Fitters write a circuit number on a small white tag on the front of a contactor.
- It lies in a dovetail channel 1 mm deep, 20.1 mm wide at the floor and 18.8 mm at the face. The channel is open at its lower end and closed 7.5 mm above it.
- A clear shield closes 0.1 mm in front of the face, so nothing may stand proud.
- The channel floor has a dent 3.4 mm wide and 0.5 mm deep, from 2.9 to 5.4 mm above the lower end, in the middle.
- The channel's right edge has a round notch for the tool, 1.8 mm across and as deep as the channel. Its centre is 10 mm from the middle and 4 mm above the lower end.
- The tag is pushed in from below by hand. It must not drop out under vibration, yet must come out when prised at its edge with a small tool.
- Cabinet air up to 50 °C; flame retardant.

Since the tag must flex as it goes in and spring back, I mould it in unfilled PA6 V0. It is a plate 1 mm thick and 7.1 mm long, which leaves 0.4 mm at the closed end with its lower edge flush.

Its sides follow the dovetail: 19.9 mm wide at the back and 18.5 mm at the front, so 0.1 to 0.15 mm is free on each side.

A barb on the back, 3 mm wide and 0.45 mm high, drops into the dent. Its upper side is a 1.3 mm long ramp, so pushing the tag up makes the plate bow over the channel floor. Its lower side is nearly square and stops the tag from sliding down again. Prising at the edge bows the plate the same way and frees the barb.

The part in OpenSCAD (millimetres):

```openscad
// Marker tag, as fitted: x to the right from the middle, y up, z forward from the channel floor.
// The channel's lower end is at y = -14.5 and its closed end at y = -7.

$fn = 96;

NOSE_Y = 14.5;
WINDOW_X = 9.4;
TAG_Y = -7;
TAG_T = 1;
TAG_LIP = 0.65;
PRY_Y = -10.5;
eps = 0.01;

function both(half) = [-half, half];

// A closed outline from its right half.
function symmetric(half) =
    concat(half, [for (i = [len(half) - 1 : -1 : 0]) [-half[i][0], half[i][1]]]);

// A (y, z) outline extruded over a span of x.
module wedge(x, corners) {
    translate([x[0], 0, 0])
        rotate([90, 0, 90])
            linear_extrude(x[1] - x[0])
                polygon(corners);
}

module tag() {
    // slides up into its dovetail
    translate([0, TAG_Y - 0.4, 0])
        rotate([90, 0, 0])
            linear_extrude(NOSE_Y + TAG_Y - 0.4)
                polygon(symmetric([[WINDOW_X + TAG_LIP - 0.1, 0], [WINDOW_X - 0.15, TAG_T]]));

    // barb; the tag bows over it
    wedge(both(1.5), [
        [PRY_Y - 1, eps],
        [PRY_Y - 1, 0],
        [PRY_Y - 0.9, -0.45],
        [PRY_Y - 0.3, -0.45],
        [PRY_Y + 1, 0],
        [PRY_Y + 1, eps]
    ]);
}

tag();
```
